Design the tube of a hydraulic cylinder that raises one leg of a mobile platform. A 32 mm piston, 20 mm long, travels 200 mm in it. Each end is closed by a screwed plug 40 mm in outside diameter, whose spigot enters 16 mm: first an M34 x 1 thread, 8.5 mm long, then a plain 32 mm pilot with an O-ring groove that starts 11 mm in. The piston may touch both spigots. Working pressure is 35 bar, and trapped oil can reach 120 bar before a valve relieves it. The tube is exposed to dust and handling, and students take it apart. Eight a year are needed.

Length follows from what goes inside: two spigots of 16 mm, the 20 mm piston and 200 mm of travel make 252 mm.

I take drawn stainless 304 tube, 40 mm outside, flush with the plugs. It needs no plating, which would have to be kept out of the bore. The bore is honed to 32 mm for the piston seal.

With a 4 mm wall, 120 bar gives a hoop stress at the bore of 12 x (40² + 32²) / (40² - 32²) = 55 MPa. The wall is thinnest at the threads, 3 mm, but these lie outside the O-rings and carry only the end force: 9.7 kN / 349 mm² = 28 MPa. Both are far below yield.

Each thread is 9.5 mm deep, 1 mm more than the plug's. A short cone then leads to the bore at 11 mm, so the O-ring is squeezed gradually and is not cut on the thread's edge during assembly.

CAD program (OpenSCAD, mm):

```openscad
// Lift barrel.

$fn = 96;

// All sizes are diameters
bore = 32;
outside = 40;
thread = 34;  // cap and gland in the barrel

stroke = 200;
SPIGOT_L = 16;
SPIGOT_THREAD = 8.5;
SPIGOT_GROOVE = 11;
FINE_PITCH = 1;
PISTON_L = 20;

length = 2 * SPIGOT_L + stroke + PISTON_L;

// The inside of one end, from its face inward: lead-in, thread, and the cone that takes the O-ring in.
mouth = [
    [thread / 2 + 0.3, 0],
    [thread / 2, 0.3],
    [thread / 2, SPIGOT_THREAD + 1],
    [thread / 2 - FINE_PITCH / 2, SPIGOT_THREAD + 1],
    [bore / 2, SPIGOT_GROOVE]
];

rotate_extrude()
    polygon([
        [outside / 2, 0],
        [outside / 2, length],
        for (p = mouth) [p[0], length - p[1]],
        for (i = [len(mouth) - 1 : -1 : 0]) mouth[i]
    ]);
```
